- Carries the fixed pulleys of a rope hoist under a garage ceiling. One part serves both ends; 120,000 a year.
- Datum: middle of the plate, x along it.
- Centred housings hang at x = 6 (rear plate), or -42 and 88 (front). The one at 88 is 50 mm long, the others 46 mm. Each has an M5 screw whose 7 mm shoulder stands 0.4 mm out of its base, and a 4.4 mm locating hole 18 mm further along +x.
- Above the housing face, each screw reaches 9 mm. Its flange nut is 11.8 mm across.
- At x = -93 a 4 mm rope hangs from a knot 12 mm across and 9.2 mm high, which must stay under the ceiling.
- Fixing: 5 x 50 wood screws, into a board 100 mm wide or along one 45 mm joist.
- Rope pull 49 N, perhaps 285 N in a snatch. The housing at x = 88 carries one fall and the hauling end.
- Damp garage.

Nuts, screw tips and a knot all need room above the plate, so it is a hat section: 250 x 90 mm, 9.5 mm deep, in 1.8 mm DC01. The screw tips end 0.5 mm below the ceiling. The knot needs more, so it lies in a dish 2 mm deep, which gives it 9.7 mm.

Four holes on a 210 x 75 mm grid take the board's screws. For one joist there are two holes on the centre line, at x = -70.5 and 46, clear of the housings. A screw there would draw the web up into the hollow. Two lips, 22 mm apart, are bent up beside each hole and stop the web after 0.5 mm. Round-ended reliefs free their bends.

A 4 mm peg, half sheared 1 mm high beside each bolt hole, keeps the housing from turning on its single screw.

The plate is made in a progressive die, pierced from the ceiling side so that the knot lies on no burr, then tumbled and powder coated.

The part in FreeCAD (millimetres):

```python
"""Ceiling plate."""

import math

import FreeCAD as App
import Part
from FreeCAD import Vector

PLATE_L, PLATE_W, PLATE_DEEP, CHANNEL_W = 250, 90, 9.5, 56
PLATE_T, PLATE_R, PLATE_CORNER = 1.8, 1.6, 2
REAR_AT, FRONT_AT, LOCK_AT, KNOT_AT = 6, -42, 88, -93
KNOT_HOLE, DISH_D, DISH_H = 5.5, 10, 2  # the knot lies in a dish, with 9.7 of room
SCREW_HOLE, SCREW_GRID = 5.5, (210, 75)  # for 5 x 50 wood screws into a board across the joists
JOIST_SCREWS = (-70.5, 46)  # for two screws along one joist, which draw the flanges tight
LIP_L, LIP_GAP, LIP_H = 12, 22, 7.2  # a lip is bent up on each side of those screws, and stops the web at the ceiling
WINDOW_W, RELIEF = 41, 3  # over the two openings that the lips leave, and the slot that frees each
PEG_AT = 18
PEG_D = 4
PEG_H = 1
PLAY = 0.3  # of a screw's shoulder in its hole
JOURNAL_D = 7

HAT = [
    (CHANNEL_W / 2 - PLATE_T, PLATE_T - PLATE_DEEP),
    (CHANNEL_W / 2 - PLATE_T, 0),
    (PLATE_W / 2, 0),
    (PLATE_W / 2, -PLATE_T),
    (CHANNEL_W / 2, -PLATE_T),
    (CHANNEL_W / 2, -PLATE_DEEP),
]
BOLTS_AT = (FRONT_AT, REAR_AT, LOCK_AT)
LIP_ROOT = LIP_GAP / 2 - PLATE_R  # where a lip's bend begins
X, Y, Z = Vector(1, 0, 0), Vector(0, 1, 0), Vector(0, 0, 1)


def along(places):
    """Points on the plate's middle line."""
    return [Vector(x, 0, 0) for x in places]


def edges_at(shape, axis, *heights):
    """The straight edges along an axis whose middles lie at one of the heights."""
    return [
        edge
        for edge in shape.Edges
        if isinstance(edge.Curve, Part.Line)
        and abs(edge.tangentAt(edge.FirstParameter).dot(axis)) > 0.999
        and any(abs(edge.CenterOfMass.z - z) < 1e-4 for z in heights)
    ]


def is_bend(edge):
    """Whether a lengthwise edge lies at a bend, not at the rim of a flange."""
    return abs(edge.CenterOfMass.y) < PLATE_W / 2 - PLATE_T


def forms(sunk):
    """The dish for the knot and the pegs, sunk above the underside of the web."""
    z = sunk - PLATE_DEEP
    dish = Part.makeCone(DISH_D / 2, DISH_D / 2 + DISH_H, DISH_H, Vector(KNOT_AT, 0, z - DISH_H))
    pegs = [Part.makeCylinder(PEG_D / 2, PEG_H, p + Vector(PEG_AT, 0, z - PEG_H)) for p in along(BOLTS_AT)]
    return [dish] + pegs


profile = [Vector(-PLATE_L / 2, y, z) for y, z in HAT + [(-y, z) for y, z in HAT[::-1]]]
plate = Part.Face(Part.makePolygon(profile + profile[:1])).extrude(Vector(PLATE_L, 0, 0))
inner_bends = filter(is_bend, edges_at(plate, X, -PLATE_T, PLATE_T - PLATE_DEEP))
plate = plate.makeFillet(PLATE_R, list(inner_bends))
outer_bends = filter(is_bend, edges_at(plate, X, 0, -PLATE_DEEP))
plate = plate.makeFillet(PLATE_R + PLATE_T, list(outer_bends))
plate = plate.makeFillet(PLATE_CORNER, edges_at(plate, Z, -PLATE_T / 2))

# each form stands out on one face and is hollow on the other
plate = plate.fuse(forms(0)).removeSplitter().cut(forms(PLATE_T))

r = RELIEF / 2
side = LIP_L / 2 + RELIEF
mid = side - r
top = WINDOW_W / 2
bow = r * math.sqrt(0.5)
outline = [
    Part.Arc(Vector(-side, LIP_ROOT, 0), Vector(-mid, LIP_ROOT - r, 0), Vector(-LIP_L / 2, LIP_ROOT, 0)),
    Part.LineSegment(Vector(-LIP_L / 2, LIP_ROOT, 0), Vector(LIP_L / 2, LIP_ROOT, 0)),
    Part.Arc(Vector(LIP_L / 2, LIP_ROOT, 0), Vector(mid, LIP_ROOT - r, 0), Vector(side, LIP_ROOT, 0)),
    Part.LineSegment(Vector(side, LIP_ROOT, 0), Vector(side, top - r, 0)),
    Part.Arc(Vector(side, top - r, 0), Vector(mid + bow, top - r + bow, 0), Vector(mid, top, 0)),
    Part.LineSegment(Vector(mid, top, 0), Vector(-mid, top, 0)),
    Part.Arc(Vector(-mid, top, 0), Vector(-mid - bow, top - r + bow, 0), Vector(-side, top - r, 0)),
    Part.LineSegment(Vector(-side, top - r, 0), Vector(-side, LIP_ROOT, 0)),
]
opening = Part.Face(Part.Wire([curve.toShape() for curve in outline])).extrude(Vector(0, 0, -PLATE_DEEP))
window = [opening, opening.rotated(Vector(0, 0, 0), Z, 180)]
plate = plate.cut([half.translated(p) for p in along(JOIST_SCREWS) for half in window])

lip_room = Part.makeBox(LIP_L, LIP_GAP, LIP_H, Vector(-LIP_L / 2, -LIP_GAP / 2, PLATE_T - PLATE_DEEP))
lip_room = lip_room.makeFillet(PLATE_R, edges_at(lip_room, X, PLATE_T - PLATE_DEEP))
lips = Part.makeBox(
    LIP_L,
    LIP_GAP + 2 * PLATE_T,
    PLATE_T + LIP_H,
    Vector(-LIP_L / 2, -LIP_GAP / 2 - PLATE_T, -PLATE_DEEP),
)
lips = lips.makeFillet(PLATE_R + PLATE_T, edges_at(lips, X, -PLATE_DEEP))
lips = lips.cut(lip_room)
lips = lips.makeFillet(RELIEF / 2, edges_at(lips, Y, PLATE_T + LIP_H - PLATE_DEEP))  # the lips' corners
plate = plate.fuse([lips.translated(p) for p in along(JOIST_SCREWS)]).removeSplitter()

grid = [Vector(i * SCREW_GRID[0] / 2, j * SCREW_GRID[1] / 2, 0) for i in (-1, 1) for j in (-1, 1)]
holes = []
for points, d in (
    (grid, SCREW_HOLE),
    (along(JOIST_SCREWS), SCREW_HOLE),
    (along(BOLTS_AT), JOURNAL_D + PLAY),
    (along([KNOT_AT]), KNOT_HOLE),
):
    holes += [Part.makeCylinder(d / 2, 3 * PLATE_DEEP, p - Vector(0, 0, 2 * PLATE_DEEP)) for p in points]
plate = plate.cut(holes).removeSplitter()

result = plate
Part.show(result)
```
